The underside of a servo's 40.8 x 20.1 mm housing needs a cover that also keeps the control board in place. Measured from the middle of the joint (z up), the housing has a rebate 0.7 mm in from its outside and 0.8 high, the board lies against ledges above it, its underside at z 3.6 with free edges at y ±8.5, x -8.9, motor tags reach down to z -5.0, and a 5.6 mm wide grommet at the -x end reaches z -2.7; four 2 x 32 mm screws with 3.6 x 1.5 mm heads, at ±18, ±7.5, must reach 6.4 mm beyond z 20.3. The cover may reach z -9.7, has to stay on by itself until screwed, and goes through a 41.3 mm panel opening tilted, since the grommet stands out 5 mm up to z 2.0; 100,000 are made yearly.

The screws fix the seats: 32 - 20.3 - 6.4 puts the heads' undersides at z -5.3. The heads stand in corner reliefs 1.4 mm deep, almost flush with the base at -6.7. The floor is 1.2 mm thick and clears the motor's tags by 0.5 mm.

I mould it in PA6-GF30, parted at the joint. A lip enters the rebate with 0.08 mm of play, and eight crush ribs on it take up that play and hold the cover on while the servo is turned over. The grommet's notch widens upward through the lip too, from 5.6 mm at the joint to 5.7 at the lip's top; narrowing to 5.5 there would make an undercut of 0.04 mm a side that catches on the mould's core.

Two posts end 0.2 mm below the board, so they trap it without bending it.

For the tilt, a square base would measure √(40.8² + 8.7²) = 41.7 mm from above the grommet to the far corner. A bevel 2.9 mm high at 18 degrees brings the longest diagonal to 41.2, which leaves 0.1 mm in a very thin panel; in a thicker one the soft grommet has to give.

CAD program (CadQuery, mm):

```python
"""Bottom cover. Origin: the middle of the lower seam."""

import math
import cadquery as cq

LENGTH, WIDTH, CORNER_R = 40.8, 20.1, 1.0
COVER_H = 6.7
DRAFT = 0.6
BEVEL_H, BEVEL_ANGLE, KNEE_R, BASE_R = 2.9, 18, 3.0, 0.4  # the bevel round the base, blended into wall and base
RELIEF_R, RELIEF_H = 2.5, 1.4
SCREW_X = 18.0
SCREW_Y = 7.5
STEEP_DRAFT = 3
WALL = 1.2
COVER_WALL = 1.4
THIN_WALL = 0.9
LIP_H = 0.8
LIP_PLAY = 0.08
REBATE_IN = 0.7
SCREW_HOLE_D = 2.2
SCREW_BOSS_R = 2.1
LEAD_IN = 0.2
ROOM = 0.1
CRUSH_RIB_D = 0.8
CRUSH = 0.03
CRUSH_LEAD = 0.4
LIP_RIB_X, LIP_RIB_Y = 14.5, 4.4  # the lips' ribs stand near the stiff corners
BOARD_X = -8.9
BOARD_Z = 3.6  # its underside, from the lower seam
LEDGE_Y = 7.7
POST_L = 2.4
POST_W = 1.1
NECK_W = 5.6
NECK_LOW = -2.7
NECK_HIGH = 0.9
CORNERS = [(sx * SCREW_X, sy * SCREW_Y) for sx in (-1, 1) for sy in (-1, 1)]


def level(z):
    return cq.Workplane("XY", origin=(0, 0, z))


def lean(height):
    """How far a drafted wall leans in over that height."""
    return height * math.tan(math.radians(DRAFT))


def outline(inset):
    """The case's plan, drawn in by inset."""
    return cq.Sketch().rect(LENGTH - 2 * inset, WIDTH - 2 * inset).vertices().fillet(max(CORNER_R - inset, 0.5))


def corner_blocks(r, reach, z, height, taper):
    """Four blocks, rounded by r about the screws and run out past the corners."""
    plan = cq.Sketch().rect(reach, reach).vertices().fillet(r)
    block = cq.Workplane("XY").placeSketch(plan).extrude(height, taper=taper).val()
    return (
        level(z)
        .rarray(2 * (SCREW_X - r) + reach, 2 * (SCREW_Y - r) + reach, 2, 2)
        .eachpoint(lambda loc: block.moved(loc))
    )


def corner_cones(r1, r2, height, z):
    """Four cones that stand on z, on the screws' axes."""
    cone = cq.Solid.makeCone(r1, r2, height)
    return level(z).pushPoints(CORNERS).eachpoint(lambda loc: cone.moved(loc))


def edges_at(part, z):
    return part.edges().filter(lambda e: abs(e.Center().z - z) < 1e-3)


def crush_rib(height):
    """A round rib that stands on z = 0 and ends in a lead-in."""
    r = CRUSH_RIB_D / 2
    return (
        cq.Workplane("XZ")
        .polyline([(0, 0), (r, 0), (r, height - CRUSH_LEAD), (r - LEAD_IN, height), (0, height)])
        .close()
        .revolve(360, (0, 0, 0), (0, 1, 0))
    )


def lip_ribs(inset):
    """The places of a lip's eight ribs, which press on a wall that lies inset from the outside."""
    inset += CRUSH_RIB_D / 2 - CRUSH
    return [(sx * x, sy * y) for x, y in ((LIP_RIB_X, WIDTH / 2 - inset), (LENGTH / 2 - inset, LIP_RIB_Y)) for sx in (-1, 1) for sy in (-1, 1)]


def tub(inset, top, bottom):
    """A drafted block with sharp corners, bevelled toward its base."""
    knee = BEVEL_H - COVER_H
    knee_inset = inset + lean(top - knee)
    bevel = (
        level(knee)
        .rect(LENGTH - 2 * knee_inset, WIDTH - 2 * knee_inset)
        .extrude(bottom - knee, taper=BEVEL_ANGLE)
    )
    block = (
        level(top)
        .rect(LENGTH - 2 * inset, WIDTH - 2 * inset)
        .extrude(knee - top, taper=DRAFT)
        .union(bevel)
    )
    block = edges_at(block, knee).fillet(KNEE_R)
    return edges_at(block, bottom).fillet(BASE_R)


floor, screw_seat = WALL - COVER_H, RELIEF_H - COVER_H

# corner reliefs for the screw heads, and the corners rounded down to them
cover = (
    tub(0, 0, -COVER_H)
    .cut(corner_blocks(RELIEF_R, 8, screw_seat, -RELIEF_H, -STEEP_DRAFT))
    .edges()
    .filter(lambda e: abs(e.Center().x) > SCREW_X + 1.5 and abs(e.Center().y) > SCREW_Y + 1.5)
    .fillet(CORNER_R)
)

# lip, with ribs that keep the cover on until it is screwed; room and screw bosses
lip = level(0).placeSketch(outline(REBATE_IN + LIP_PLAY)).extrude(LIP_H, taper=DRAFT)
rib = crush_rib(LIP_H).val()
ribs = level(0).pushPoints(lip_ribs(REBATE_IN)).eachpoint(lambda loc: rib.moved(loc))
room = (
    tub(COVER_WALL, LIP_H, floor)
    .cut(corner_blocks(SCREW_BOSS_R, 6, LIP_H, floor - LIP_H, -DRAFT))
    .cut(corner_cones(RELIEF_R + WALL, RELIEF_R + THIN_WALL, RELIEF_H, floor))
)
cover = cover.union(lip).union(ribs).cut(room)

# two posts that shut the board in under its ledges without bending it
posts = (
    level(floor)
    .center(BOARD_X, 0)
    .rarray(1, 2 * LEDGE_Y + POST_W - 0.2, 1, 2)
    .rect(POST_L, POST_W)
    .extrude(BOARD_Z - 2 * ROOM - floor, taper=DRAFT)
)
cover = cover.union(posts)

# the grommet's notch in the end wall
# it widens upward all the way, through the lip too, so that the mould's core draws out
notch = (
    cq.Workplane("YZ", origin=(-LENGTH / 2 - 1, 0, 0))
    .polyline([
        (-NECK_W / 2, 0),
        (-NECK_W / 2 + 0.1, NECK_LOW),
        (NECK_W / 2 - 0.1, NECK_LOW),
        (NECK_W / 2, 0),
        (NECK_W / 2 + 0.05, NECK_HIGH),
        (-NECK_W / 2 - 0.05, NECK_HIGH),
    ])
    .close()
    .extrude(2.8)
)
screw_holes = corner_cones(SCREW_HOLE_D / 2, SCREW_HOLE_D / 2 + lean(COVER_H), COVER_H, LIP_H - COVER_H)
cover = cover.cut(notch).cut(screw_holes)

result = cover
```
